- Watertight housing (1 m) for a small camera under a drone, tilted by hand and held by friction.
- Datum: the tilt axis, x along it, z toward the view, y up when the camera looks level.
- Bracket: two ears of radius 4.5 round the axis, 17.05 mm apart. Above the axis their fronts run straight up. An M3 bolt clamps the case to one of them with about 170 N.
- Camera module: 19 x 19 mm, from z = 19 to 31, centred at y = -9.6.
- Front: a bonded bezel 36 x 31 with 6 mm corners, also centred at y = -9.6, seated at z = 36. Its skirt enters 2 mm and stands 1.9 inside the bezel's edge.
- Cable: a rubber bush in a 4.4 mm hole through the back, at (11, -10).
- Sun, salt water and knocks.
- 4,000 made each year.

The only large opening is at the front, where the bezel is bonded in. The rest is one moulded cup with 1.8 mm walls, in ASA because it hangs in the sun. It widens from 31 x 29 at the back to 36 x 31 at the front, so the core draws out easily and the module has room all round. Inside, floor and walls meet in a 0.9 mm radius.

The back starts 5.5 mm from the tilt axis, 1 mm clear of the ears as the case turns down from level. Turned up, its top edge meets their straight fronts about 12° above level, and stops there.

A knuckle 7.4 mm across and 16.8 wide fits between the ears with 0.25 to spare, so the bolt can draw it against one of them. Its end face has 35 mm², and 170 N presses on it with 5 MPa, low enough to limit creep. At the other end the bolt's 5.5 mm head presses with 11 MPa, so some creep must be expected there. A 3 mm web joins it to the back. Two slides in the tool form the knuckle and its 3.2 mm bore.

CAD program (CadQuery, mm):

```python
"""Camera case. From the pivot; it looks along z."""

import cadquery as cq

LEAD_HOLE = 4.4
KNUCKLE_W, KNUCKLE_D, PIVOT_HOLE = 16.8, 7.4, 3.2
CAMERA_DROP, CAMERA_WALL, CAMERA_BACK, CAMERA_FRONT = 9.6, 1.8, 5.5, 36
CAMERA_BACK_SIZE = (31, 29)
CAMERA_FRONT_SIZE = (36, 31)
CAMERA_CORNER = 6
CAMERA_LEAD = (11, -10)


def ruled(*sections):
    return cq.Workplane("XY").placeSketch(*sections).loft(ruled=True)


def rounded(w, h, r):
    return cq.Sketch().rect(w, h).vertices().fillet(r).reset()


def camera_section(size, inset, z):
    outline = rounded(size[0] - 2 * inset, size[1] - 2 * inset, CAMERA_CORNER - inset)
    return outline.moved(cq.Location(cq.Vector(0, -CAMERA_DROP, z)))


body = ruled(
    camera_section(CAMERA_BACK_SIZE, 0.8, CAMERA_BACK),
    camera_section(CAMERA_BACK_SIZE, 0, CAMERA_BACK + 0.8),
    camera_section(CAMERA_FRONT_SIZE, 0, CAMERA_FRONT),
)

knuckle = (
    cq.Workplane("YZ")
    .circle(KNUCKLE_D / 2)
    .extrude(KNUCKLE_W / 2, both=True)
    .union(
        cq.Workplane("YZ")
        .center(-0.5, (CAMERA_BACK + 1) / 2)
        .rect(3, CAMERA_BACK + 1)
        .extrude(KNUCKLE_W / 2, both=True)
    )
    .cut(cq.Workplane("YZ").circle(PIVOT_HOLE / 2).extrude(KNUCKLE_W, both=True))
)

room = (
    ruled(
        camera_section(CAMERA_BACK_SIZE, CAMERA_WALL, CAMERA_BACK + CAMERA_WALL),
        camera_section(CAMERA_FRONT_SIZE, CAMERA_WALL, CAMERA_FRONT),
    )
    .faces("<Z")
    .edges()
    .fillet(CAMERA_WALL / 2)
)

lead = (
    cq.Workplane("XY", origin=(*CAMERA_LEAD, CAMERA_BACK))
    .circle(LEAD_HOLE / 2)
    .extrude(3)
)

result = body.union(knuckle).cut(room).cut(lead)
```
